A therapist steers a walking frame by vertical handles of steel tube, 30 mm outside and 27 inside. Each end of a handle butts square against the outside of a 4 mm aluminium wall and must be held from inside the column, through a 10 mm hole on the tube's axis. From each end the tube runs straight for only 13 mm before it bends. Make the piece that closes the tube's end and takes that fixing. Pushes and pulls reach 300 N on a handle, shared by its two ends, and 400 pieces are needed a year.

The tube's 1.5 mm wall is too thin to hold a thread, so a solid steel plug is welded into its end. S235 welds readily to the tube, and a round part with a central thread is quick to turn from bar.

The plug is 26.8 mm across, which slips into the 27 mm bore with 0.1 mm all round. A 3 mm chamfer at the outer end makes a groove for the weld, so the bead can lie below the face that meets the wall.

It is 12 mm long, which ends 1 mm short of the tube's bend, and tapped M8 right through. An M8 x 16 screw passes the 4 mm wall and fills all 12 mm of thread, which is ample for 300 N. The thread is open at both ends, so it is easily cleaned after welding.

The model, in build123d:

```python
"""Handle plug."""

import math
from build123d import *

HANDLE_D = 30


def path(corners, close=False):
    """Lines through the corners (x, y), with an arc at each (x, y, radius)."""
    points, spans = [Vector(*c[:2]) for c in corners], []
    for k, (corner, p) in enumerate(zip(corners, points)):
        if len(corner) == 2:
            spans.append((p, None, p))
            continue
        a, b = (points[k - 1] - p).normalized(), (points[(k + 1) % len(points)] - p).normalized()
        half = math.radians(a.get_angle(b)) / 2
        reach = corner[2] / math.tan(half)
        spans.append((p + a * reach, p + (a + b).normalized() * corner[2] * (1 / math.sin(half) - 1), p + b * reach))
    edges = []
    for (start, middle, end), after in zip(spans, spans[1:] + spans[:close]):
        if middle is not None:
            edges.append(Edge.make_three_point_arc(start, middle, end))
        if (after[0] - end).length > 1e-6:
            edges.append(Edge.make_line(end, after[0]))
    return edges


def outline(*corners):
    return Face(Wire(path(corners, close=True)))


def turned(*corners, mode=Mode.ADD):
    """A section (radius, z) revolved about z."""
    revolve(Plane.XZ * outline(*corners), Axis.Z, mode=mode)


HANDLE_WALL = 1.5

r = HANDLE_D / 2 - HANDLE_WALL - 0.1
with BuildPart() as plug:
    turned((4, 0), (r - 3, 0), (r, 3), (r, 12), (4, 12))

result = plug.part
```
